- Closes the battery opening under a small walking robot and carries the battery. The user removes it to change the pack.
- Datum: centre-line on the underside of the chassis plate; y rearward, z up, mm.
- Plate: 2 thick, with an opening 18.6 x 111.6 centred at y 17. Its cut edge must not touch the battery.
- M2 threads in the plate at (±13.5, −21) and (±13.5, 47), for screws 4 long.
- Battery: soft pack 15 x 105 x 34, 98 g, centred at y 15.5, underside at z 1.4. It rests on a 12 x 70 x 2 foam pad, squeezed by 0.6, and must not slide lengthwise. Ahead of it, above the plate, a wall of the body's shell stands at y −37.5, from z 2 to 26.
- Other screw heads, 5 across, lie under the plate at (±15, −2), (±15, 27), (±15, 56).
- Room below: 8, where the robot's chin ends.
- Quantity: 50 a year.

A soft lithium pack next to a cut metal edge is the main risk here. A rim 1 mm thick therefore rises 1.9 mm through the plate's opening and lines it, leaving 16 mm for the 15 mm pack. But the rim ends 0.1 mm below the plate's top and comes away with the cover, so with the rim alone the pack would pass a bare edge at every change, with only 1.8 mm a side, and could touch it. The plate's designer is therefore asked to round the opening's upper and lower edges to 0.5 mm, so that a touch can't cut the pack, and then to have the opening covered all round with polyimide tape 0.06 mm thick, folded over both edges, so that the pack meets tape and not metal. As drawn, the plate has neither, and that hazard stands: a plate without both must not take a pack. The tape leaves the rim 0.24 mm of its 0.3 mm of play a side, and the 0.06 mm that it adds between plate and cover is less than sintered parts vary by. Its upper fold runs under the body's shell, so it goes on before the plate is fitted, and worn tape must be renewed with the plate off. At the rear a stop 8 mm high stands 0.5 mm behind the battery and keeps it from sliding back. At the front the rim reaches only 0.5 mm up the pack, too little to hold it; there the shell's wall, 0.5 mm ahead of the pack, keeps it from sliding forward.

Rim, stop, ribs and cover come out as one piece in sintered PA12, which needs no mould for 50 a year.

The cover is 21 mm wide and passes between the neighbouring screw heads, whose inner edges are 25 mm apart. It is only 1.4 mm thick, so two ribs 1.8 mm deep run along its underside for 101 mm and stiffen it against the foam. At the screws it grows ears 2 mm thick. A 4 mm screw then reaches 2 mm into the plate, its full thickness, and doesn't come through towards the pack.

The part in FreeCAD (millimetres):

```python
"""Battery hatch. Closes the battery opening from below; z = 0 is the underside of the chassis plate"""

import FreeCAD as App
import Part
from FreeCAD import Vector

PLATE_T = 2
BATTERY, BATTERY_Y, WELL_HALF, WELL_ENDS, LINER = (15, 105, 34), 15.5, 8, (-37.5, 71.5), 1
PAD = (12, 70, 2)
HATCH_T, HATCH_EAR, HATCH_SCREWS = 1.4, 2, [(13.5, -21), (13.5, 47)]
M2_CLEAR = 2.2


def both(half):
    """A half outline or a list of places, with its mirror image across x = 0."""
    return [*half, *[(-x, y) for x, y in reversed(half)]]


def box(width, depth, height, y, z, x=0):
    """A box centred on (x, y) that stands on z."""
    return Part.makeBox(width, depth, height, Vector(x - width / 2, y - depth / 2, z))


def rounded_box(width, depth, height, y, z, radius):
    """A box with its upright edges rounded."""
    block = box(width, depth, height, y, z)
    return block.makeFillet(radius, [e for e in block.Edges if e.BoundBox.ZLength > height / 2])


def slot(x, y, width, height, z):
    """A slot along x with its end centres at -x and x."""
    r = width / 2
    a, b = Vector(-x, y - r, z), Vector(x, y - r, z)
    c, d = Vector(x, y + r, z), Vector(-x, y + r, z)
    outline = Part.Wire([
        Part.LineSegment(a, b).toShape(),
        Part.Arc(b, Vector(x + r, y, z), c).toShape(),
        Part.LineSegment(c, d).toShape(),
        Part.Arc(d, Vector(-x - r, y, z), a).toShape(),
    ])
    return Part.Face(outline).extrude(Vector(0, 0, height))


middle, length = sum(WELL_ENDS) / 2, WELL_ENDS[1] - WELL_ENDS[0]
hatch = rounded_box(2 * WELL_HALF + 5, length + 5, HATCH_T, middle, -HATCH_T, 1)

# ears
ears = [slot(x, y, 6.5, HATCH_EAR, -HATCH_EAR) for x, y in HATCH_SCREWS]

# rim that keeps the battery off the plate's edge while the cover is on; tape on the edge must do so at a change
rim = rounded_box(2 * (WELL_HALF + LINER), length + 2 * LINER, PLATE_T - 0.1, middle, 0, 1)
rim = rim.cut(box(2 * WELL_HALF, length, PLATE_T - 0.1, middle, 0))

# stop behind the battery
stop = Part.makeBox(PAD[0], 1.4, 8, Vector(-PAD[0] / 2, BATTERY_Y + BATTERY[1] / 2 + 0.5, 0))

# skids
skids = [box(1.4, BATTERY[1] - 4, 1.8, BATTERY_Y, -HATCH_T - 1.8, x)
         for x in (-WELL_HALF + 2, WELL_HALF - 2)]

hatch = hatch.multiFuse([*ears, rim, stop, *skids]).removeSplitter()

for x, y in both(HATCH_SCREWS):
    hatch = hatch.cut(Part.makeCylinder(M2_CLEAR / 2 + 0.1, HATCH_EAR + 2, Vector(x, y, -HATCH_EAR - 1)))

result = hatch
Part.show(result)
```
